Lower half of an infrared distance sensor in a toy, 20,000 a year. It is clipped onto bricks by pupils and used dry.

Datum is the middle of the underside, with the eyes toward -y. It covers 2 x 4 studs of the 8 mm grid (4.9 x 1.8). The circuit board, 12.6 wide and 0.8 thick, lies from y -12.6 to 14.2 with its underside at z 3.2. It has 1.9 mm holes at (0, -8) and (0, 0), which you may use to join the halves. A lens 12.2 x 1 x 2.5 stands upright behind the front wall.

The two optical axes are at x ±3.6, z 4.5, and each needs a clear 3 mm opening. The upper half meets you at z 4.5 in front; between y -7.3 and -3.8 the joint rises to z 7.5. A flat cable, 9 x 1.5, leaves through the rear wall with its middle at z 7.

It must clip to bricks like any other piece, so it is ABS, injection moulded, 15.8 x 31.8 mm.

The underside is a normal 2 x 4 stud base, 2 mm deep. Over it lies a 1.2 mm floor that carries the board at z 3.2. The rounding where the floor meets the side and rear walls is only 0.3 mm, which leaves 12.7 mm flat between the side walls for the 12.6 mm board. A rounding of 0.6 mm, half the wall, would leave 12.1 mm, and the board would ride on it, about 0.05 mm too high. Two 1.9 mm holes go through the floor under the board's holes, one for a locating peg from the upper half and one for a screw. Both come out inside the tubes between the studs, so a screw head is sunk and clear of the studs on the grid.

The joint at z 4.5 cuts the eyes in half, so each half of the housing forms half of every opening and the mould needs no side core there. The front wall is 2 mm thick, against 1.2 elsewhere, because the eyes are sunk 1 mm into it, 5.2 mm across, round the 3 mm openings. The rear wall has the lower part of a notch for the cable.

CAD program (FreeCAD, mm):

```python
"""Sensor base."""

import math
import FreeCAD as App
import Part
from FreeCAD import Vector

PITCH, PLATE_H = 8, 3.2
PLAY = 0.1  # a brick stands this far inside its grid lines
STUD_D = 4.9
GRIP = 0.02  # interference a side on studs, axles and pins; the system holds their diameters within 0.02
ROOF = 1.2
CORNER_R = 0.6  # inside the housings, half their wall
DRAFT = 0.5  # on walls deeper than a plate
INSET = (PITCH - STUD_D) / 2 + GRIP  # grid line to the inside of a wall
TUBE_FLATS, TUBE_BORE = 6.46, STUD_D - 2 * GRIP  # a tube grips between four studs, or round one
TUBE_D = 6.9  # thicker between its four flats, so that it fills
WALL = 1.2
RIBBON_CORES, CORE_D = 6, 1.5
SENSOR_W, SENSOR_L, SENSOR_SEAM, SENSOR_EYE_Z = 15.8, 31.8, 7.5, 4.5
SENSOR_RAMP = (-7.3, -3.8)  # the seam rises between these y
SENSOR_EYE_X = 3.6
SENSOR_EYE_D = 5.2
SENSOR_PUPIL_D = 3
SENSOR_EYE_DEPTH, SENSOR_FACE_T = 1, 2  # how deep the eyes are sunk, and the wall that they lie in
SENSOR_PEG, SENSOR_SCREW, PEG_D = (0, -PITCH), (0, 0), 1.8
SENSOR_EXIT_Z = 7
SENSOR_NOTCH = (RIBBON_CORES * CORE_D + 0.4, CORE_D + 0.3)
SIDES = (-1, 1)


def tan(angle):
    return math.tan(math.radians(angle))


def grid(nx, ny, at=(0, 0)):
    return [(at[0] + (i - (nx - 1) / 2) * PITCH, at[1] + (j - (ny - 1) / 2) * PITCH) for i in range(nx) for j in range(ny)]


def rectangle(w, l, z, at=(0, 0)):
    x0, x1 = at[0] - w / 2, at[0] + w / 2
    y0, y1 = at[1] - l / 2, at[1] + l / 2
    return Part.makePolygon([Vector(x0, y0, z), Vector(x1, y0, z), Vector(x1, y1, z), Vector(x0, y1, z), Vector(x0, y0, z)])


def block(w, l, z0, z1, at=(0, 0), draft=0):
    """A block from z0 to z1, narrowing by the draft."""
    if not draft:
        return Part.makeBox(w, l, abs(z1 - z0), Vector(at[0] - w / 2, at[1] - l / 2, min(z0, z1)))
    inset = abs(z1 - z0) * tan(draft)
    return Part.makeLoft([rectangle(w, l, z0, at), rectangle(w - 2 * inset, l - 2 * inset, z1, at)], True, True)


def posts(d, z0, z1, places):
    """Round posts or holes, d across."""
    return [Part.makeCylinder(d / 2, z1 - z0, Vector(x, y, z0)) for x, y in places]


def tubes(places, h):
    """Tubes, with a flat toward each of the four studs round them."""
    flats = block(TUBE_FLATS, TUBE_FLATS, 0, h)
    flats.rotate(Vector(0, 0, 0), Vector(0, 0, 1), 45)
    tube = Part.makeCylinder(TUBE_D / 2, h).common(flats).cut(Part.makeCylinder(TUBE_BORE / 2, h))
    return [tube.translated(Vector(x, y, 0)) for x, y in places]


def room(nx, ny, h):
    """The hollow under a brick, with the tubes that grip the studs below."""
    hollow = block(nx * PITCH - 2 * INSET, ny * PITCH - 2 * INSET, 0, h)
    return hollow.cut(tubes(grid(nx - 1, ny - 1), h))


def sensor_split(z):
    """All that lies between the stepped seam and the level z."""
    points = [(-SENSOR_L, SENSOR_EYE_Z), (SENSOR_RAMP[0], SENSOR_EYE_Z), (SENSOR_RAMP[1], SENSOR_SEAM), (SENSOR_L, SENSOR_SEAM), (SENSOR_L, z), (-SENSOR_L, z)]
    side = Part.makePolygon([Vector(-SENSOR_W, y, h) for y, h in points + points[:1]])
    return Part.Face(side).extrude(Vector(2 * SENSOR_W, 0, 0))


def sensor_eyes(d, depth):
    return [Part.makeCylinder(d / 2, depth, Vector(s * SENSOR_EYE_X, depth - SENSOR_L / 2, SENSOR_EYE_Z), Vector(0, -1, 0)) for s in SIDES]


def sensor_openings():
    """Two sunk eyes with their pupils, and the ribbon's notch."""
    eyes = sensor_eyes(SENSOR_EYE_D, SENSOR_EYE_DEPTH)
    pupils = sensor_eyes(SENSOR_PUPIL_D, SENSOR_FACE_T + PLAY)
    w, h = SENSOR_NOTCH
    notch = Part.makeBox(w, WALL + 0.1, h, Vector(-w / 2, SENSOR_L / 2 - WALL - 0.1, SENSOR_EXIT_Z - h / 2))
    return eyes + pupils + [notch]


def sensor_room(z0, z1):
    """The room inside, which narrows from z0 down to z1."""
    hollow = block(SENSOR_W - 2 * WALL, SENSOR_L - WALL - SENSOR_FACE_T, z0, z1, (0, (SENSOR_FACE_T - WALL) / 2), DRAFT)
    # the lens stands in the one corner that stays square
    edges = [e for e in hollow.Edges if e.CenterOfMass.z < z0 - PLAY and e.CenterOfMass.y > -PITCH]
    return hollow.makeFillet(CORNER_R / 2, edges)  # a larger rounding would lift the board off the floor


base = block(SENSOR_W, SENSOR_L, 0, SENSOR_SEAM, draft=DRAFT)
base = base.cut(sensor_room(SENSOR_SEAM, PLATE_H))
base = base.cut(room(2, 4, PLATE_H - ROOF))
base = base.common(sensor_split(-1))
for opening in sensor_openings():
    base = base.cut(opening)
base = base.cut(posts(PEG_D + 0.1, 0, PLATE_H, [SENSOR_PEG, SENSOR_SCREW]))

result = base.removeSplitter()
Part.show(result)
```
